A warm, dark chamber in a plate reader needs its front closed, except where the plate comes out. Heights are from the instrument's feet, x from its centreline. The wall fixes to the front edges of two 6.35 mm side walls centred at x ±151.2, between heights 148 and 222 mm, with M3 threads at heights 160 and 205, and should cover the edge of the bench plate above, up to 238. A carrier passes at x -28 to 80, height 194 to 200; the plate on it spans x -16 to 69 and reaches 211.9, a tall one with its lid 219.5. A foam gasket with an opening from x -37 to 84, height 178 to 222, presses on the outside. Inside, a lever's tail pushes with about 3 N at x -47 to -41, height 200 to 204. An M8 door switch must be held at x -25, height 304. We build 400 a year.

Nothing here loads the wall beyond the lever's 3 N and the foam, so 1.52 mm 5052 sheet is enough. It stays flat and is laser-cut in one piece, then powder coated.

The window follows what passes through it. Over the plate it runs from x -36 to 72 and up to 222.5 mm, 3 mm above the lid. To the right only the carrier's edge goes by, so there it stops at 202 mm, 2 mm above the carrier, and less is left open to light and heat. Its left edge leaves 5 mm of sheet beside the lever's tail.

A tab 24 mm wide rises from the top edge to 314 mm to hold the door switch, which saves a bracket.

The wall has five holes, without which it couldn't be screwed on, nor take the switch: an 8.3 mm hole at x -25, height 304, for the switch, and four 3.4 mm holes at x ±151.2, heights 160 and 205, to meet the threads in the side walls.

The model, in build123d:

```python
"""Front wall, drawn lying flat: x is the brief's x, y the height from the feet, and z points out of the chamber."""

from build123d import *

PLATE = 6.35
SHEET = 1.52
BREAK_T = 8
CARRIER_TOP = 200
BENCH_Z = 232
CHAMBER_X = 148
BENCH_TOP = BENCH_Z + PLATE
ROOF_Z = BENCH_Z - BREAK_T - SHEET
WALL_X = CHAMBER_X + PLATE / 2
WALL_Z = 148
DOOR_SWITCH = (-25, 304)
CUT = Mode.SUBTRACT
# Clearance for the M3 screws into the side walls, and for the M8 door switch
HOLES = {"Front wall": [
    *({"at": (x, y, SHEET), "along": (0, 0, -1), "d": 3.4, "depth": SHEET} for x in (-WALL_X, WALL_X) for y in (160, 205)),
    {"at": (*DOOR_SWITCH, SHEET), "along": (0, 0, -1), "d": 8.3, "depth": SHEET},
]}


def cut_holes(piece):
    """Cuts the holes listed in HOLES into the part that is being built."""
    drills = []
    for h in HOLES[piece]:
        plane = Plane(h["at"], z_dir=h["along"])
        drills.append(Solid.make_cylinder(h.get("ream", h["d"]) / 2, h["depth"], plane))
        if "tap" in h:
            drills.append(Solid.make_cylinder(h["tap"] / 2, h["tap_depth"], plane))
    add(drills, mode=CUT)


def rect(x0, x1, y0, y1, r=0, mode=Mode.ADD):
    with Locations(((x0 + x1) / 2, (y0 + y1) / 2)):
        RectangleRounded(x1 - x0, y1 - y0, r, mode=mode) if r else Rectangle(x1 - x0, y1 - y0, mode=mode)


with BuildPart() as part:
    with BuildSketch():
        rect(-WALL_X - 5, WALL_X + 5, WALL_Z, BENCH_TOP, 2)
        rect(DOOR_SWITCH[0] - 12, DOOR_SWITCH[0] + 12, BENCH_Z, DOOR_SWITCH[1] + 10, 4)
        rect(-36, 72, 180, ROOF_Z, 1, CUT)
        rect(60, 83, 180, CARRIER_TOP + 2, 1, CUT)
    extrude(amount=SHEET)
    cut_holes("Front wall")

result = part.part
```
